The crawler needs a side step on its right, over the top of the track. It is clamped between tub and cab.

Sizes run from the tub's rim upward, from the centre plane outward, and forward from the rear cab screw.
- Tub: flank at x 38. Two 2.2 mm cab screws rise at x 33, at 0 and 28 forward.
- Interior floor: lies 1.6 above the rim, out to x 36.
- Cab: side wall at x 38.2. A notch under it, 3.2 high, runs from x 35.5 to 39.5 and from −22.2 to 58.7.
- Rear fender: front edge at −26.4 from x 42 to 48, sweeping back to −30 at x 67.8. Inboard of x 41 the deck's edge comes forward to −24.3.
- Track: ribs pass 2 mm below rim level, from x 44.5 outward.

Stay inside x 67.8. A child may press on it with 22 N at x 57, 20 forward. Make 50,000 a year.

The step is a cantilever with almost no depth below it, so its strength has to stand above the plate. I mould it in ABS, parted at the flat underside, with a 1.6 mm plate and every rail on top.

Two struts run out from the cab side, one behind the load and one ahead of it. They are 10.5 mm deep at the root and 2.2 mm wide. The push gives 22 × 18.5 = 407 N mm, or about 6 MPa in the pair.

A 1.6 mm flange slips between rim and floor and takes the cab's two screws. A bead 3.2 mm high fills the cab's notch. Below, a 5 mm lip bears on the tub's flank when the step is pushed down, which takes load off the flange. The struts end free at the cab, so the weakest section is this flange and not their root. Without the lip's help it bears 22 × 20.7 = 455 N mm at the bead's inner edge. Over its 71 mm that is 15 MPa, or 30 MPa if only half the length works; ABS yields at about 40 MPa.

Rounded rails 2.2 mm wide stiffen the outer edge. Rows of 1.9 mm holes make the tread, and the mould forms them without slides. The rearmost row keeps 2 mm from the slanting rear edge. I stop there, because one of the two holes in a further row would break out through the edge, and the other would leave only 0.4 mm.

The part in CadQuery (millimetres):

```python
"""Right step.

x runs outward from the centre plane, y forward from the vehicle's middle and z up from the ground: the rear cab screw stands at y = 12, and the tub's rim lies at z = 60.
"""

import math
import cadquery as cq

WALL = 1.6
DRAFT = 1.0
FINE = 0.6  # draft on the lip
CLEAR = 2.5
HULL = 38  # half the tub's width
RIM = 60
SCREW_X = 33
CAB_SCREWS = (12, 40)
FLOOR_Z = RIM + WALL
FENDER_OUT = 67.8
FENDER_FRONT = -14.4
LID_IN = 47
STEP_IN, STEP_OUT, STEP_FRONT, STEP_RAIL = 48, 65.2, 69, 2.2
STEP_STRUTS, STEP_BEAMS = (57, 6.4), [(50, 55.5), (13, 18)]
STEP_SPAN, STEP_BEAD = (-10, 70.5), 2 * WALL  # a flange with a bead lies between tub and cab
STEP_HOLE, STEP_X, STEP_PITCH = 1.9, 57.1, (5, 3)


def tan(angle):
    return math.tan(math.radians(angle))


def pad(x0, x1, y0, y1, height, draft=DRAFT):
    """A rectangular pad that narrows by its draft as it leaves the rim's plane."""
    by = 2 * abs(height) * tan(draft)
    return (
        cq.Workplane("XY", origin=((x0 + x1) / 2, (y0 + y1) / 2, RIM))
        .rect(x1 - x0, y1 - y0)
        .workplane(offset=height)
        .rect(x1 - x0 - by, y1 - y0 - by)
        .loft(ruled=True)
    )


def holes(spots, d):
    return cq.Workplane("XY", origin=(0, 0, RIM)).pushPoints(spots).circle(d / 2).extrude(WALL)


def arch(width, height):
    """Section of a rail that is round on top and stands on the parting."""
    top = width / 2 - height * tan(1.5)
    return (
        cq.Sketch()
        .polygon([(-width / 2, 0), (width / 2, 0), (top, height), (-top, height), (-width / 2, 0)])
        .vertices(">Y")
        .fillet(top - 0.1)
        .reset()
    )


def bent_rail(points, radius, height):
    """A rail along two lines with a rounded corner between them."""
    start, corner, end = (cq.Vector(*p) for p in points)
    a, b = (corner - start).normalized(), (end - corner).normalized()
    reach = radius * math.tan(a.getAngle(b) / 2)
    p, q = corner - a * reach, corner + b * reach
    path = (
        cq.Workplane("XY", origin=(0, 0, RIM))
        .moveTo(start.x, start.y)
        .lineTo(p.x, p.y)
        .tangentArcPoint((q.x, q.y), relative=False)
        .lineTo(end.x, end.y)
        .wire()
        .val()
    )
    section = cq.Plane(origin=(start.x, start.y, RIM), xDir=(-a.y, a.x, 0), normal=(a.x, a.y, 0))
    return cq.Workplane(section).placeSketch(arch(STEP_RAIL, height)).sweep(path)


def fender(x):
    return FENDER_FRONT + 0.3 - 3.6 * max(x - LID_IN - 1, 0) / (FENDER_OUT - LID_IN - 1)


def make_right_step():
    inner = HULL + 0.5
    rows = [(45 - k * STEP_PITCH[1], k % 2) for k in range(9)] + [(3.5 - k * STEP_PITCH[1], 1 - k % 2) for k in range(6)]  # a further row would break out through the rear edge
    spots = [(STEP_X + n * STEP_PITCH[0], y) for y, short in rows for n in ((-0.5, 0.5) if short else (-1, 0, 1))]

    # tread, with its arm toward the tub
    step = (
        cq.Workplane("XY", origin=(0, 0, RIM))
        .polyline([
            (STEP_IN, fender(STEP_IN) + 0.3),
            (STEP_OUT, fender(STEP_OUT) + 0.3),
            (STEP_OUT, STEP_STRUTS[0]),
            (STEP_IN, STEP_STRUTS[0]),
        ])
        .close()
        .extrude(WALL, taper=DRAFT)
    )
    step = step.union(pad(inner, STEP_IN + 12, STEP_STRUTS[1], STEP_STRUTS[0], WALL))
    step = step.union(pad(inner, STEP_IN + 1, FENDER_FRONT + 2.5, -6, WALL))

    # flange under the cab
    x0, x1, y0, y1 = HULL - 8.5, inner, STEP_SPAN[0] + 2, STEP_STRUTS[0] + 6
    flange = (
        cq.Workplane("XY", origin=((x0 + x1) / 2, (y0 + y1) / 2, RIM))
        .placeSketch(cq.Sketch().rect(x1 - x0, y1 - y0).vertices().fillet(1.5).reset())
        .extrude(WALL, taper=DRAFT)
    )
    step = step.union(flange)
    step = step.union(pad(HULL - 1.7, HULL + 2.2, *STEP_SPAN, STEP_BEAD))
    step = step.union(pad(HULL + 0.05, HULL + 1.5, STEP_SPAN[0] + 0.3, STEP_SPAN[1] - 0.3, -5, FINE))  # bears on the tub's flank when the step is pushed down
    step = step.cut(holes([(SCREW_X, y) for y in CAB_SCREWS], CLEAR))

    for y0, y1 in STEP_BEAMS:  # cross members, with a ramp at the rear
        beam = (
            cq.Workplane("YZ", origin=(STEP_IN, 0, 0))
            .polyline([(y0, FLOOR_Z), (y1, FLOOR_Z), (y1 - 0.3, FLOOR_Z + 0.9), (y0 + 3, FLOOR_Z + 0.9)])
            .close()
            .extrude(STEP_OUT - STEP_IN)
        )
        step = step.union(beam)

    # rails
    step = step.union(bent_rail([(STEP_OUT, fender(STEP_OUT - STEP_RAIL / 2)), (STEP_OUT, STEP_FRONT), (inner, STEP_FRONT)], 7, 4))
    step = step.union(bent_rail([(STEP_IN, STEP_STRUTS[0]), (STEP_IN, 13), (inner + 2, 6)], 6, 3.6))
    rear = fender(STEP_IN) + 0.3
    step = step.union(
        cq.Workplane("XZ", origin=(STEP_IN, STEP_STRUTS[1], RIM))
        .placeSketch(arch(STEP_RAIL, 2.8))
        .extrude(STEP_STRUTS[1] - rear)
    )

    below = cq.Workplane("XY", origin=(50, 30, RIM - 20)).box(100, 120, 20, centered=(True, True, False))
    for y in STEP_STRUTS:  # round struts that rise to the cab stand on thin webs
        foot = cq.Plane(origin=(inner, y, RIM), xDir=(0, 1, 0), normal=(1, 0, 0))
        section = arch(2.2, 10.5).faces().val().moved(cq.Location(foot))
        strut = cq.Solid.extrudeLinear(section, cq.Vector(STEP_OUT - inner, 0, -6.8))
        step = step.union(cq.Workplane(obj=strut).cut(below))

    return step.cut(holes(spots, STEP_HOLE))


result = make_right_step()
```
